We need the body of an electric servo motor, 6,000 a year, that grips a laminated steel stator 176.3 mm across (±0.065) and 120 mm long, starting 81 mm from the body's front end, against 123 N m at up to 110 °C, and sheds its heat to still air. An end shield seats on each end, 299 mm apart, with a 178 mm spigot 9 mm long, an O-ring and eight M8 screws on a 195 mm circle (first at 22.5 degrees); from the front end back, the heads and 24 mm washers of four M12 screws lie beside the body on a 215 mm circle at 45 degrees, and must be reached from behind. On top, a terminal box that must be earthed through the body takes four M5 screws, 38 mm each side of the middle at 180 and 265 mm from the front, with leads rising through a 26 mm passage at 269 mm, while each side carries a lifting plate on two M8 screws 62 mm apart, 53.5 mm above the axis. The body stands on a floor 100 mm below the axis.

The section is the same from end to end, so I extrude it in 6063-T6, which conducts heat well and needs no draft. T-slots 53.5 mm off the middle come with the die and take nuts for the lifting plates.

The raw bore is 174 mm. I bore it to 176 mm up to 201 mm from the front, which leaves a 1 mm shoulder that stops the stator. With the bore held to ±0.02 mm, the fit is 0.215 to 0.385 mm tight. It loses about 0.002 mm a kelvin, or 0.18 mm by 110 °C, so the loosest still grips by some 0.035 mm. That presses with about 1.2 MPa and, at a friction of 0.1, carries some 700 N m against the 123 N m, so no key is needed. In the round corners the wall is 10 mm.

Each end gets a 178 mm seat, 10 mm deep, with a chamfer that leads the O-ring in. Four reliefs, 26 mm across and 14 mm long, let the M12 washers in from the side. Under the box I mill a flat 1 mm below the top face. It clears the extruded flute for the gasket and stays unpainted to carry the earth.

The model, in CadQuery:

```python
"""Housing, with its front end at z = 0 and y upward. Sizes named _X count from the front shield's mounting face, FLANGE_T ahead of that end."""

import math
import cadquery as cq

FRAME = 200
HEIGHT = FRAME / 2  # of the shaft above the floor
LEAD_IN = 0.5
EDGE_BREAK = 0.3  # on the cut edges that a hand meets
PITCH = {3: 0.5, 4: 0.7, 5: 0.8, 8: 1.25, 12: 1.75}
TAP_DRILL = {3: 2.5, 4: 3.3, 5: 4.2, 8: 6.8, 12: 10.2}
FLANGE_T = 19
MOUNT_CIRCLE = 215
TIE_CIRCLE, TIE_COUNT, TIE_START = 195, 8, 22.5  # the M8 screws of both shields
SPIGOT_D = 178
HOUSING_L = 299
FLAT, RAIL, TOP_RAIL, SIDE_LOW, VALLEY_R = 99, 65.5, 96.5, 47, 98  # all from the axis
FOOT, FOOT_IN, FOOT_H = 66.5, 40, 12.5
TEE_AT, TEE_MOUTH, TEE_W, TEE_LIP, TEE_H = 53.5, 8.4, 14, 4.5, 7.8  # T-slots for slot 8 nuts
FLUTE_AT, FLUTE_W, FLUTE_DEEP = 28.5, 3, 0.7
HAIRLINE_W, HAIRLINE_DEEP = 1, 0.3
RAW_BORE = 174  # as extruded
SPIGOT_SEAT = 10
TIE_THREAD, BOX_THREAD = 19, 11
LEAD_X, LEAD_D = 288, 26  # the opening under the box
BOX_SEAT_X, BOX_SEAT = 184, FLAT - 1  # milled below the flute, from here to the rear end
MOUNT_ROOM_D, MOUNT_ROOM_L = 26, 14
CORE_L = 120
CORE_X = 100
STATOR_D = 176
BOX_X = 250
BOX_SCREWS = [(x, y) for x in (-51, 34) for y in (-38, 38)]


def polar(radius, angle):
    return radius * math.cos(math.radians(angle)), radius * math.sin(math.radians(angle))


def ring_of(circle, count, start):
    """The places of a hole circle."""
    return [polar(circle / 2, start + 360 * k / count) for k in range(count)]


def outline(points):
    """A sketch through points (x, y), or (x, y, radius) where the corner is rounded."""
    sketch = cq.Sketch().polygon([p[:2] for p in [*points, points[0]]])
    for x, y, radius in (p for p in points if len(p) == 3):
        sketch = sketch.reset().vertices(cq.NearestToPointSelector((x, y, 0))).fillet(radius)
    return sketch.reset()


def turned(points):
    """A round piece, from its half section through points (r, z)."""
    return cq.Workplane("XZ").polyline(points).close().revolve(360, (0, 0), (0, 1))


def drilled(d, thread):
    """How deep the tap drill's full diameter goes."""
    return thread + math.ceil(3 * PITCH[d])


def tapped(places, d, thread):
    """Blind tapped holes, from the workplane's points downward, with the drill's point."""
    core, deep = TAP_DRILL[d] / 2, drilled(d, thread)
    hole = turned([(0, 0), (d / 2, 0), (d / 2, -thread), (core, -thread), (core, -deep), (0, -deep - 0.6 * core)]).val()
    return places.eachpoint(lambda place: hole.moved(place), True)


TIE_HOLES = ring_of(TIE_CIRCLE, TIE_COUNT, TIE_START)
MOUNT_HOLES = ring_of(MOUNT_CIRCLE, 4, 45)


def tee_slot(inner_lip, outer_lip):
    """A T-slot as (off the middle, from the axis), from its inner lip to its outer one."""
    under, floor = FLAT - TEE_LIP, FLAT - TEE_LIP - TEE_H
    side = [(TEE_MOUTH / 2, under, 0.5), (TEE_W / 2, under, 0.5), (TEE_W / 2, floor, 0.5)]
    return [(TEE_AT - TEE_MOUTH / 2, inner_lip, 1), *[(TEE_AT - a, b, r) for a, b, r in side], *[(TEE_AT + a, b, r) for a, b, r in reversed(side)], (TEE_AT + TEE_MOUTH / 2, outer_lip, 1)]


def tee_mouth(inner_lip, outer_lip):
    """Straight across a T-slot, from lip to lip."""
    return [(TEE_AT - TEE_MOUTH / 2, inner_lip), (TEE_AT + TEE_MOUTH / 2, outer_lip)]


def housing_body(slot):
    """Four pads round a tube, with two slots on top, one on each side and two for feet."""
    top = [*slot(FLAT, TOP_RAIL), (RAIL, TOP_RAIL, 1.5), (RAIL, RAIL)]
    side = [(FLAT, RAIL, 1.5), *[(b, a, *r) for a, b, *r in reversed(slot(FLAT, FLAT))], (FLAT, -SIDE_LOW, 1.5), (RAIL, -SIDE_LOW)]
    foot = [(RAIL, FOOT_H - HEIGHT + 1), (FOOT, FOOT_H - HEIGHT, 1), (FOOT, -HEIGHT, 1.5),
            *[(a, -b, *r) for a, b, *r in reversed(slot(HEIGHT, HEIGHT))], (FOOT_IN + 1, -HEIGHT, 1), (FOOT_IN, -FLAT, 1)]  # underside
    right = top + side + foot
    left = [(-x, y, *r) for x, y, *r in right]
    return (
        cq.Workplane("XY")
        .placeSketch(outline([*reversed(right), *left]))
        .extrude(HOUSING_L)
        .union(cq.Workplane("XY").circle(VALLEY_R).extrude(HOUSING_L))
        .edges("|Z")
        .filter(lambda e: abs(math.hypot(e.Center().x, e.Center().y) - VALLEY_R) < 0.001)
        .fillet(2)
    )


def housing_profile():
    """The extruded section, with its T-slots, flutes and bore."""
    hollows = (
        cq.Workplane("XY")
        .pushPoints([(FLUTE_AT, FLAT)])
        .ellipse(FLUTE_W / 2, FLUTE_DEEP)
        .pushPoints([(-FLAT, -FLUTE_AT), (FLAT, -FLUTE_AT)])
        .ellipse(FLUTE_DEEP, FLUTE_W / 2)
        .pushPoints([(-FLAT, 0), (FLAT, 0)])
        .ellipse(HAIRLINE_DEEP, HAIRLINE_W / 2)
        .pushPoints([(0, 0)])
        .circle(RAW_BORE / 2)
        .extrude(HOUSING_L)
    )
    return housing_body(tee_slot).cut(hollows)


STATOR_STOP = CORE_X + CORE_L - FLANGE_T
BOX_TAPS = [(BOX_X + x - FLANGE_T, y) for x, y in BOX_SCREWS]

seat, bore, back = SPIGOT_D / 2, STATOR_D / 2, HOUSING_L - SPIGOT_SEAT
front_end = cq.Workplane(cq.Plane((0, 0, 0), (1, 0, 0), (0, 0, -1)))
rear_end = cq.Workplane("XY", origin=(0, 0, HOUSING_L))

housing = housing_body(tee_mouth).faces("|Z").edges().chamfer(EDGE_BREAK).intersect(housing_profile())

# spigot seats at both ends, and the stator's seat with its shoulder
housing = housing.cut(turned([(0, 0), (seat + 1, 0), (seat, 1), (seat, SPIGOT_SEAT), (bore + LEAD_IN, SPIGOT_SEAT), (bore, SPIGOT_SEAT + LEAD_IN), (bore, STATOR_STOP), (0, STATOR_STOP)]))
housing = housing.cut(turned([(0, back), (seat, back), (seat, HOUSING_L - 1), (seat + 1, HOUSING_L), (0, HOUSING_L)]))
for end in (front_end, rear_end):
    housing = housing.cut(tapped(end.pushPoints(TIE_HOLES), 8, TIE_THREAD))

# the box's seat is left unpainted, and earths the housing
housing = housing.cut(
    cq.Workplane("XY")
    .box(2 * TEE_AT, FLAT, HOUSING_L, centered=(True, False, False))
    .translate((0, BOX_SEAT, BOX_SEAT_X - FLANGE_T))
)
housing = housing.cut(tapped(cq.Workplane("ZX", origin=(0, BOX_SEAT, 0)).pushPoints(BOX_TAPS), 5, BOX_THREAD))
housing = housing.cut(
    cq.Workplane("ZX", origin=(0, FLAT, LEAD_X - FLANGE_T)).circle(LEAD_D / 2).extrude(-20)
)
housing = housing.cut(
    cq.Workplane("XY").pushPoints(MOUNT_HOLES).circle(MOUNT_ROOM_D / 2).extrude(MOUNT_ROOM_L)
)

result = housing
```
